Two batteries of 15.3 kg each are held down in their box by one upright M8 rod between them. I need the anchor for the rod's lower end, one per machine, 150 a year.

The box floor is 5 mm steel with a 9 mm hole for the rod. Taking the floor's underside as zero, the rod ends 11 mm below it, and a chassis tube lies 27 mm below it. Cables pass through the same space, so stay well clear of the tube.

Rough ground can load the rod with 5 g, about 1.5 kN upwards. Nobody can hold a spanner under the floor when a battery is changed.

With no access from below, the thread has to be fixed to the floor. A round boss welded to the underside does that, and the pull then presses it against the floor instead of loading the weld.

It is turned from S355 and tapped M8 right through. At 12 mm long it takes all 11 mm of the rod and leaves 15 mm above the chassis tube for cables.

The outside is 22 mm, so a 6 mm wide ring bears on the floor round the 9 mm hole. The rod itself sees 1,500 N / 36.6 mm2 = 41 MPa, so M8 has plenty in hand. Edges are broken by 0.5 mm.

CAD program (FreeCAD, mm):

```python
"""Rod boss. z = 0 is the face against the floor's underside, and z runs down from it."""

import FreeCAD as App
import Part
from FreeCAD import Vector


def turned(profile):
    """A body of revolution about the z axis, from its half section (r, z)."""
    points = [Vector(x, 0, z) for x, z in profile]
    face = Part.Face(Part.makePolygon(points + points[:1]))
    return face.revolve(Vector(0, 0, 0), Vector(0, 0, 1), 360)


outer = 22
thread_d = 8
length = 12

r = outer / 2
boss = turned([(0, 0), (r - 0.5, 0), (r, 0.5), (r, length - 0.5), (r - 0.5, length), (0, length)])
hole = Part.makeCylinder(thread_d / 2, length + 2, Vector(0, 0, -1))

result = boss.cut(hole)
Part.show(result)
```
